- Props an upright plate that carries the tilt drive of an air cannon, so that it doesn't sway on its foot.
- Datum: the corner where the plate's inner face meets the turntable, at the plate's rear edge.
- The plate is 6 mm steel, 144 mm wide at the foot, with upright edges to z = 102; above that it widens into a round head.
- Sideways jolts: 300 N at 283 mm above the turntable.
- A flexible air hose of 111 mm radius rises inside. Its axis lies 135 mm inward from the plate's face and 72 mm ahead of its rear edge.
- Both neighbours are mild steel and can be welded.
- Wet, with disinfectant mist.
- Quantity: 40 a year.

On its own, the upright plate takes 300 N × 0.283 m = 85 N m across its thin direction. Over 144 × 6² / 6 = 864 mm³ that is 98 MPa at the foot weld, too much for a joint that is jolted all day. A small upright web welded into the corner gives the foot depth where the moment is greatest.

I cut it from 6 mm S235, the same thickness as the plate. It stands 130 mm high, nearly half way up to the load. At the turntable it is 30 mm deep, and it tapers to 14 mm at the top because the moment falls with height.

The hose limits the depth. The rib's inner bottom corner is still about 13 mm clear of it. Laser cutting gives the finished outline, with no bend or hole.

The part in CadQuery (millimetres):

```python
"""Cheek rib."""

import cadquery as cq

PLATE = 6
CHEEK_KNEE = 130

result = (
    cq.Workplane("YZ")
    .polyline([(0, 0), (0, CHEEK_KNEE), (-14, CHEEK_KNEE), (-30, 0)])
    .close()
    .extrude(PLATE)
)
```
